A 39.75 mm steel pin in a grab's linkage must neither turn nor slide out. What we need is the keeper on its end.

The keeper lies on the face of a lever, which has an M10 thread 47 mm from the pin's axis. Bolt head and washer stand 8.4 mm high, and a frame plate passes 17.9 mm from the lever's face. Pin and keeper go in together from outside, past a frame edge that comes within 26 mm of the pin's axis; the keeper's bolt end can be turned away from that edge. Grit in the bearings can twist the pin with about 575 N·m.

It works outdoors in mud. Each grab has three such pins, so make it 600 a year.

The keeper is a teardrop plate welded round the pin's end and held by one bolt. It is laser cut from 6.35 mm S355 and tumbled to take off the edges, then zinc-flake coated together with its pin.

With washer and bolt head it stands 14.8 mm off the lever, which leaves 3.2 mm to the frame plate. The round end has a 25 mm radius, so it passes the frame edge by 1 mm. Its 40.15 mm hole goes over the pin with 0.4 mm of play for welding and leaves a ring 4.9 mm wide.

The twist puts 575 / 0.047 = 12.2 kN on the bolt, which bears on the plate with 12,200 / (10 × 6.35) = 192 N/mm². The bolt hole is 11 mm in a 13 mm tip radius, so 7.5 mm of metal surrounds it. Straight flanks join the two ends.

The part in FreeCAD (millimetres):

```python
"""Lever flag."""

import FreeCAD as App
import Part
from FreeCAD import Vector
from math import acos, cos, degrees, radians, sin

T6 = 6.35
WELD_PLAY = 0.4  # on the diameter, where a round piece is welded into a cut hole
LEVER_PIN_D = 40
PIN_PLAY = 0.25
FLAG_TIP_R = 13
FLAG_PITCH = 47
FLAG_HOLE_D = 11
LEVER_FLAG_R = 25  # passes the frame's lower edge


def polar(radius, angle, about=(0, 0)):
    return Vector(about[0] + radius * cos(radians(angle)), about[1] + radius * sin(radians(angle)), 0)


pin_d = LEVER_PIN_D
radius = LEVER_FLAG_R
pitch = FLAG_PITCH
thickness = T6

# both arcs meet the tangent lines at this angle from the x axis
touch = degrees(acos((radius - FLAG_TIP_R) / pitch))
tip = (pitch, 0)
a, b, c = (polar(radius, angle) for angle in (touch, 180, -touch))
d, e, f = (polar(FLAG_TIP_R, angle, tip) for angle in (-touch, 0, touch))

blank = Part.Face(Part.Wire([
    Part.Arc(a, b, c).toShape(),
    Part.LineSegment(c, d).toShape(),
    Part.Arc(d, e, f).toShape(),
    Part.LineSegment(f, a).toShape(),
]))
part = blank.extrude(Vector(0, 0, thickness))
part = part.cut(Part.makeCylinder((pin_d - PIN_PLAY + WELD_PLAY) / 2, thickness))
part = part.cut(Part.makeCylinder(FLAG_HOLE_D / 2, thickness, Vector(pitch, 0, 0)))

result = part
Part.show(result)
```
